- Lower rear cover of a delivery robot, removed to reach the battery. 2,000 a year.
- Datum: x from centre, y rearward from the wheel axis, z from the floor.
- Neighbours ahead: base, to y 100 up to z 299; belt, the same up to z 358.5, its edge leaning forward 3 degrees; side panels, from z 361 up, to y −45.
- The upper back shell passes down inside at z 482: x ±224, y 210, corner radius 170.
- The rear skirt stands inside the lower edge: at z 78 it reaches x ±225.8 and y 241.3, and it leans inward above.
- M4 threads: (±75, 386) in a face at y 163; (±110, 150) at y 242.
- The battery reaches y 237, and the foam pad on its back y 240.
- On the rear face, as (x, z): 5 mm charging studs (±40, 272); dock receiver 19.4 × 7.4 (0, 272); sonar eyes 16.5 mm (±16.5, 314); switch for a 20 mm hole in 3 mm (−110, 300); fixed 24 mm pull knob (127, 185).
- Warm air must get out.
- Stay ahead of the fenders at y 257.

The cover comes off for every battery change, so it draws straight back and the pull knob stays behind on the chassis, through a 26 mm hole.

It is moulded in 3 mm PC-ABS, the thickness the switch snaps into. The rear face at y 245 clears the battery by 5 mm inside, and its foam pad by 2 mm. Below the belt the front edge stands at y 102. Above it two arms reach forward to y −42 and fill the step under the upper back, with a 3 mm seam to the side panels. Beside the belt the edge leans the same 3 degrees, so that seam stays even.

A ledge closes the top at z 482. Its opening follows the back shell with 0.6 mm of play.

Two screws sit in the rear face and two in deep wells that reach the frame at y 163. Two rows of thirteen upright slots, each 3.5 × 36 mm, let air out. The visible edges of ledge and arms run along the pull, so slides form them.

The part in CadQuery (millimetres):

```python
"""Tail cover."""

import math
import cadquery as cq

HALF = 230
WALL, SEAM = 3, 3
DRAFT = 1
DEEP_DRAFT = 0.6
SHUT_OFF = 3  # lean of the belt's rear edge, which this cover's front edge follows
LOW_SEAM = 360
TOP_SEAM = 902
SIDE_END = -45
TAIL_SEAM = 100
BASE = (229.5, -295, 245, 82, 90)  # plan at the shoulder: half width, front, rear, front radius, rear radius
HEM_Z = 78
NECK_Z = 299
SONAR_X, SONAR_Z, SONAR_D = 16.5, 314, 17
LEDGE_Z = 482
BACK_HALF, BACK_Y, BACK_R = 224, 210, 170  # orange rear shell
BACK_PLAY = 0.6
SKIRT_Z = 30
FLOOR_Z = 369  # top of the frame's floor plate, whose rear flange takes the two deep screws
PLATE_REAR = 163
FLANGE_HOLE = 17
SHELL_SCREW_X = 75
TAIL_SCREW_X, TAIL_SCREW_Z = 110, 150
CONTACT_X, CONTACT_Z, RECEIVER_EYE = 40, 272, (20, 8)
SWITCH_AT = (-110, 300)
KNOB_AT = (127, 185)
KNOB_D = 24
M4_CLEAR = 4.5
M5_CLEAR = 5.5


def lean(length, angle=DRAFT):
    return length * math.tan(math.radians(angle))


def both(points):
    """Each point on the right, then its image on the left."""
    return [(side * p[0], *p[1:]) for p in points for side in (1, -1)]


def across(y):
    """The upright plane at y that looks forward: x to the right, z up."""
    return cq.Workplane("XZ", origin=(0, y, 0))


def symmetric(front, rear, radius, z, height):
    """An upright block between a front and a rear corner (x, y) and their images, its rear corners rounded."""
    return (
        cq.Workplane("XY", origin=(0, 0, z))
        .polyline([front, rear, (-rear[0], rear[1]), (-front[0], front[1])])
        .close()
        .extrude(height)
        .edges("|Z and >Y")
        .fillet(radius)
    )


def back_body(inset):
    half, front, rear = BACK_HALF - inset, SIDE_END - 10, BACK_Y - inset
    return symmetric(
        (half + lean(SIDE_END - front, DEEP_DRAFT), front),
        (half - lean(rear - SIDE_END, DEEP_DRAFT), rear),
        BACK_R - inset,
        LEDGE_Z - 30,
        TOP_SEAM - LEDGE_Z + 40,
    )


TAIL_WELLS = both([(SHELL_SCREW_X, FLOOR_Z + FLANGE_HOLE)])
WELL_D, WELL_T = 15, 2.5  # sunk screw seats in the back


def wells(points, inset):
    radius, length = WELL_D / 2 - inset, 90
    cone = cq.Solid.makeCone(radius, radius + lean(length), length)
    return (
        cq.Workplane(cq.Plane((0, PLATE_REAR + inset, 0), (1, 0, 0), (0, 1, 0)))
        .pushPoints([(x, -z) for x, z in points])
        .eachpoint(lambda loc: cone.moved(loc), True)
    )


def tail_body(inset):
    front, rear, half = SIDE_END - 10, BASE[2] - inset, HALF + 1.5 - inset
    fall = lean(rear - front, DEEP_DRAFT)
    top = LEDGE_Z - inset
    above = (
        cq.Workplane("YZ")
        .polyline([(front, top), (front + 400, top - lean(400, DEEP_DRAFT)), (front + 400, 600), (front, 600)])
        .close()
        .extrude(400, both=True)
    )
    return (
        symmetric((half, front), (half - fall, rear), BASE[4] - inset, SKIRT_Z, LEDGE_Z)
        .cut(above)
        .faces(">Z")
        .edges("not <Y")
        .fillet(4.5 - inset)
    )


def tail_hem():
    """All that lies ahead of the tail cover's stepped front edge, or below it."""
    arm, front, low = SIDE_END + SEAM, TAIL_SEAM + 2, LOW_SEAM + 0.5
    return (
        cq.Workplane("YZ")
        .polyline([
            (-100, 0),
            (BASE[2], 0),
            (BASE[2], HEM_Z),
            (front, HEM_Z + lean(BASE[2] - front, DEEP_DRAFT)),
            (front, NECK_Z),
            (front - lean(low - NECK_Z, SHUT_OFF), low),
            (arm, low + lean(front - arm, DEEP_DRAFT)),
            (arm, 600),
            (-100, 600),
        ])
        .close()
        .extrude(400, both=True)
    )


cover = (
    tail_body(0)
    .cut(tail_body(WALL).cut(wells(TAIL_WELLS, 0)))
    .cut(tail_hem())
    .cut(back_body(-BACK_PLAY))  # the rear shell passes down through the ledge
    .cut(wells(TAIL_WELLS, WELL_T))
    .copyWorkplane(across(PLATE_REAR + WALL))
    .pushPoints(TAIL_WELLS)
    .circle(M4_CLEAR / 2)
    .cutBlind(2 * WALL)
)

# screws, charging contacts, switch, sonar, dock receiver and vents
cover = (
    cover.copyWorkplane(across(BASE[2]))
    .pushPoints(both([(TAIL_SCREW_X, TAIL_SCREW_Z)]))
    .circle(M4_CLEAR / 2)
    .cutBlind(WALL)
    .pushPoints(both([(CONTACT_X, CONTACT_Z)]))
    .circle(M5_CLEAR / 2)
    .cutBlind(WALL)
    .pushPoints([SWITCH_AT])
    .circle(20 / 2)
    .cutBlind(WALL)
    .pushPoints(both([(SONAR_X, SONAR_Z)]))
    .circle(SONAR_D / 2)
    .cutBlind(WALL)
    .pushPoints([(0, CONTACT_Z)])
    .slot2D(*RECEIVER_EYE)
    .cutBlind(WALL)
    .pushPoints([(9 * i, z) for z in (215, 430) for i in range(-6, 7)])
    .slot2D(36, 3.5, 90)
    .cutBlind(WALL)
    .pushPoints([KNOB_AT])
    .circle((KNOB_D + 2) / 2)
    .cutBlind(2 * WALL)  # the cover draws off over the pull knob
)

result = cover
```
